This plate carries a micro servo and a bearing side by side, and so sets the mesh of two geared hubs. Datum: midway between the hub axes on the front of a 3 mm yoke; y to the rear, z up. The plate lies on the yoke's back.

Left axis, x −11.25: servo output. Case 22.8 × 12.2 mm, front at y 6.2, output 5.9 mm from one end; ears 32.2 mm long and 2 mm thick, seated at y 10.2, holes 28 mm apart for 2.2 × 8 mm tapping screws; 11.7 mm gear cap in front, and a 5.4 mm bump, 2.8 mm high, 6.2 mm from the output toward the case's far end.

Right axis, x 11.25: a 3.9 mm pin in two bushes (6.08 mm, 3.5 mm long), flanges seated at y 3 and y 18.

M3 screws come through the yoke, and through a rear cover with its inner face at y 31.6, at (±20, −8.2). The cover is 52 × 36 mm, centred at z −2.8. A 2 mm stop pin reaches y 6.6 at (11.25, 7.1). Mesh force at stall: 14 N. 100 a year.

The hubs need their 22.5 mm distance, so the servo's pilot and the right bearing belong in one piece. It is a 3 mm plate, 52 × 36 mm like the cover, printed in PETG on its face with everything else standing upright.

With the servo level, its ear would run into the bearing boss. Leaning it 30° puts the boss 22.5 × sin 30° = 11.25 mm from the servo's centre line. The ear takes 6.1 mm of that and the 9.6 mm boss 4.8 mm, which leaves 0.35 mm.

The boss runs back to y 18 with a bush seat at each end. Both seats are reamed in one pass, so the pin does not bind. Pedestals bring the ears to y 10.2, with 1.9 mm pilots for their tapping screws.

Two 7.4 mm standoffs reach y 31.6 and hold M3 inserts at both ends, for the yoke and the cover. The stop pin has a 2.6 mm clearance hole.

The model, in CadQuery:

```python
"""Head plate."""

from math import cos, radians, sin
import cadquery as cq

M3_INSERT = 4.0
SEAM = 0.4  # chamfer that marks a seam
WALL = 2.4
MODULE = 1.25
TEETH = 18
HUB_X = MODULE * TEETH / 2
YOKE_T = 3
YOKE_SCREW_X = 20
YOKE_SCREW_Z = -8.2
HEAD_W, HEAD_H, HEAD_T, HEAD_R, HEAD_MID = 52, 36, 3, 1.5, -2.8
HEAD_BACK = YOKE_T + HEAD_T
HOOD_BACK = 34
STANDOFF_D = 7.4
SERVO_LEAN = 30
SERVO_L = 22.8
SERVO_W = 12.2
SERVO_NOSE = 5.9
SERVO_MID = SERVO_L / 2 - SERVO_NOSE
EAR_L = 32.2
EAR_DOWN = 4
EAR_PITCH = 28
EAR_PILOT = 1.9
EAR_PILOT_L = 6.6
EAR_HOLES = [SERVO_MID + s * EAR_PITCH / 2 for s in (-1, 1)]
BUMP_X = 6.2
BUMP_D = 5.4
SERVO_PLAY = 0.2
ARM_SERVO_Y = HEAD_BACK + SERVO_PLAY
BUSH_SEAT = 6
BUSH_CHAMFER = 0.3
BEARING_D, BEARING_BACK = 9.6, 18  # the head plate's boss, with a bush at each end for the right hub's pin
STOP_R = 7.1
STOP_SLOT_W = 2.6


def front(y):
    """Workplane seen from the front; it extrudes toward the viewer."""
    return cq.Workplane("XZ", origin=(0, y, 0))


YOKE_SCREWS = [(s * YOKE_SCREW_X, YOKE_SCREW_Z) for s in (1, -1)]

seat = cq.Plane(
    origin=(-HUB_X, ARM_SERVO_Y + EAR_DOWN, 0),
    xDir=(cos(radians(SERVO_LEAN)), 0, -sin(radians(SERVO_LEAN))),
    normal=(0, -1, 0),
)

plate = (
    front(HEAD_BACK)
    .center(0, HEAD_MID)
    .rect(HEAD_W, HEAD_H)
    .extrude(HEAD_T)
    .edges("|Y")
    .fillet(HEAD_R)
    .faces("<Y")
    .edges()
    .chamfer(SEAM)
)

# Pedestals for the servo's ears, and a pilot for its gear cap
servo_gap = (
    cq.Workplane(seat)
    .center(SERVO_MID, 0)
    .rect(SERVO_L + 2 * SERVO_PLAY, SERVO_W)
    .extrude(EAR_DOWN + SERVO_PLAY)
)
pedestals = (
    cq.Workplane(seat)
    .center(SERVO_MID, 0)
    .rect(EAR_L + 1, 8)
    .extrude(EAR_DOWN + SERVO_PLAY)
    .edges("|Y")
    .fillet(2)
    .cut(servo_gap)
)
gear_cap = cq.Workplane(seat).circle(SERVO_NOSE + SERVO_PLAY).extrude(HEAD_BACK + EAR_DOWN)
bump_d = BUMP_D + 2 * SERVO_PLAY
bump = (
    cq.Workplane(seat)
    .center(BUMP_X / 2, 0)
    .slot2D(BUMP_X + bump_d, bump_d)
    .extrude(HEAD_BACK + EAR_DOWN)
)
ear_pilots = (
    cq.Workplane(seat)
    .pushPoints([(x, 0) for x in EAR_HOLES])
    .circle(EAR_PILOT / 2)
    .extrude(EAR_PILOT_L)
)
plate = plate.union(pedestals).cut(gear_cap).cut(bump).cut(ear_pilots)

# Standoffs: the yoke's screws in front, the cover's behind
standoffs = (
    front(HOOD_BACK - WALL)
    .pushPoints(YOKE_SCREWS)
    .circle(STANDOFF_D / 2)
    .extrude(HOOD_BACK - WALL - HEAD_BACK)
)
yoke_inserts = front(YOKE_T + 6).pushPoints(YOKE_SCREWS).circle(M3_INSERT / 2).extrude(6)
cover_inserts = front(HOOD_BACK - WALL).pushPoints(YOKE_SCREWS).circle(M3_INSERT / 2).extrude(6.5)
plate = plate.union(standoffs).cut(yoke_inserts).cut(cover_inserts)

# The right hub's bearing, in one piece with the servo's pilot, so that the teeth keep their distance
bearing = front(BEARING_BACK).center(HUB_X, 0).circle(BEARING_D / 2).extrude(BEARING_BACK - HEAD_BACK)
bush_seat = front(BEARING_BACK).center(HUB_X, 0).circle(BUSH_SEAT / 2).extrude(BEARING_BACK - YOKE_T)
stop_hole = front(HEAD_BACK).center(HUB_X, STOP_R).circle(STOP_SLOT_W / 2).extrude(HEAD_T)
plate = (
    plate.union(bearing)
    .cut(bush_seat)
    .edges("%CIRCLE")
    .filter(lambda e: abs(e.radius() - BUSH_SEAT / 2) < 1e-4)
    .chamfer(BUSH_CHAMFER)
    .cut(stop_hole)
)

result = plate
```
